Where a robotic finger joins the palm, it swings sideways on a 3 mm steel pin that stands 0.65 mm to one side of the finger's centre plane, and a 0.6 mm tendon pulling up to 56 N must be led past that pin at 3.15 mm on the other side of the plane. The wheel for this shares a slot 3.6 mm high with a second wheel whose tendon runs 1.6 mm higher, inside a hub 12 mm wide. It turns slowly, about three turns at most each time the hand closes, and the thumb's pin uses two more of the same, so 150 are needed a year.

The tendon's path fixes the working radius: 0.65 + 3.15 = 3.8 mm from the pin's axis.

Two tendon levels only 1.6 mm apart leave no room for ball bearings side by side, so this is a plain wheel, 1.5 mm wide, turned from brass and greased on the steel pin. Its bore is 3.05 mm. Even if the tendon made a half turn, 113 N over 3 × 1.5 mm would be 25 MPa, at very slow movement.

The groove has a 0.5 mm radius and its floor lies at 3.5 mm. The outside diameter is 8.4 mm, so the rim stands 0.1 mm above the tendon's outer edge and the cord lies wholly inside. That leaves flanges 0.25 mm thick at the groove's widest point, which is thin but still turns cleanly in free-cutting brass.

CAD program (CadQuery, mm):

```python
"""Large pulley."""

import cadquery as cq

TENDON_D = 0.6  # braided UHMWPE, breaking load 500 N
PIN_SEAT = 3.05
PULLEY_BEARING = (3, 7, 2)  # bore, outside diameter, width of the 683 ball bearings in the finger's joints; the tendon runs at the same radius on them as on this plain wheel
PULLEY_R = (PULLEY_BEARING[1] + TENDON_D) / 2
LARGE_PULLEY = (PULLEY_R, 8.4, PIN_SEAT)
PULLEY_W = 1.5
GROOVE_R = 0.5


def groove(tendon_r, radius):
    """The ring that a round-bottomed groove takes out of a wheel."""
    return (
        cq.Workplane("XZ")
        .moveTo(tendon_r - TENDON_D / 2 + radius + 1, 0)
        .slot2D(2 + 2 * radius, 2 * radius)
        .revolve(360, (0, 0, 0), (0, 1, 0))
    )


def pulley(tendon_r, outside, bore):
    return (
        cq.Workplane("XY")
        .circle(outside / 2)
        .circle(bore / 2)
        .extrude(PULLEY_W / 2, both=True)
        .cut(groove(tendon_r, GROOVE_R))
    )


result = pulley(*LARGE_PULLEY)
```
